This shelf carries the rack drive inside a gantry truck. Measure from the pinion's axis, x away from the rack, y along it. The truck's inner plate has its face at x = -190; the outer plate's inner face is at x = 20, with a window 260 mm wide centred on the axis. The drive hangs below on two 20 mm wide profile rails, 140 mm long, centred at x = -15 and y = ±69, with M5 screws every 60 mm. Its 80 mm square motor end comes up through the shelf from below and then floats 2 mm either way in x. Teeth push with up to 4,400 N along y, 115 mm below the shelf. A limit switch hangs on two M5 screws, 60 mm apart along y and centred at x = -7, 185 mm to one side in one truck and to the other side in its twin. 24 a year.

The tooth force makes 4,400 x 0.115 = 506 N·m, which the rails, 138 mm apart, feel as 3.7 kN up on one and down on the other. I use 15 mm S235 plate, welded into the truck.

Inside the truck the shelf is 470 mm wide and fills the 210 mm between the plates. A 259 mm tongue passes through the window to x = 55 and carries the rails' outer ends. A 104 mm opening, open at the outer end, leaves 12 mm beside the motor.

The rails lie in milled slots 2 mm deep and 20.3 mm wide. The 0.3 mm of play lets the fitter set them parallel with a gauge, and 13 mm of plate remains for the M5 threads. Switch holes are tapped on both sides, so one shelf fits either truck.

The part in CadQuery (millimetres):

```python
"""Truck shelf."""

import cadquery as cq

MODULE, PINION_TEETH = 2, 25
PINION_R = MODULE * PINION_TEETH / 2
RACK_X = 60
TRUCK_IN = 105
WINDOW_HALF = 130
SWITCH_X, SWITCH_Y, TRAVEL_SWITCH_SCREWS = 78, -185, [(0, -30), (0, 30)]  # ahead of the drive on both trucks, so that homing squares the gantry
SHELF_Z, SHELF_T, SHELF_OUT, MESH_RAIL_X, MESH_RAIL_Y, MESH_RAIL_HOLES = 115, 15, 55, -15, 69, [-60, 0, 60]
GUIDE_20 = (20, 17.5, 5, 8.5, 30, 44, 92.2, (25, 16), 6)
RAIL_SLOT, RAIL_SLOT_PLAY = 2, 0.3  # the drive's rails lie in milled slots, and are set parallel with a gauge

PINION_X = RACK_X + PINION_R
MESH_RAIL_SCREWS = [(MESH_RAIL_X + x, side * MESH_RAIL_Y) for side in (-1, 1) for x in MESH_RAIL_HOLES]
SWITCH_SCREWS = [
    (SWITCH_X - PINION_X + x, side * SWITCH_Y + y) for side in (-1, 1) for x, y in TRAVEL_SWITCH_SCREWS
]


def block(x, y, z):
    """A block between two x and two z, centred on y."""
    return (
        cq.Workplane("XY", origin=(x[0], 0, z[0]))
        .box(x[1] - x[0], y, z[1] - z[0], centered=(False, True, False))
    )


t, wall = (SHELF_Z, SHELF_Z + SHELF_T), TRUCK_IN - PINION_X

window = block((-53, 100), 104, t).edges("|Z").fillet(8)
rail_slots = (
    cq.Workplane("XY", origin=(0, 0, SHELF_Z))
    .pushPoints([(0, -MESH_RAIL_Y), (0, MESH_RAIL_Y)])
    .rect(400, GUIDE_20[0] + RAIL_SLOT_PLAY)
    .extrude(RAIL_SLOT)
)

result = (
    block((-TRUCK_IN - PINION_X, wall), 470, t)
    .union(block((wall, SHELF_OUT), 2 * WINDOW_HALF - 1, t))
    .cut(window)
    .cut(rail_slots)
    .faces(">Z")
    .workplane(origin=(0, 0, 0))
    .pushPoints(MESH_RAIL_SCREWS + SWITCH_SCREWS)
    .hole(5)
)
```
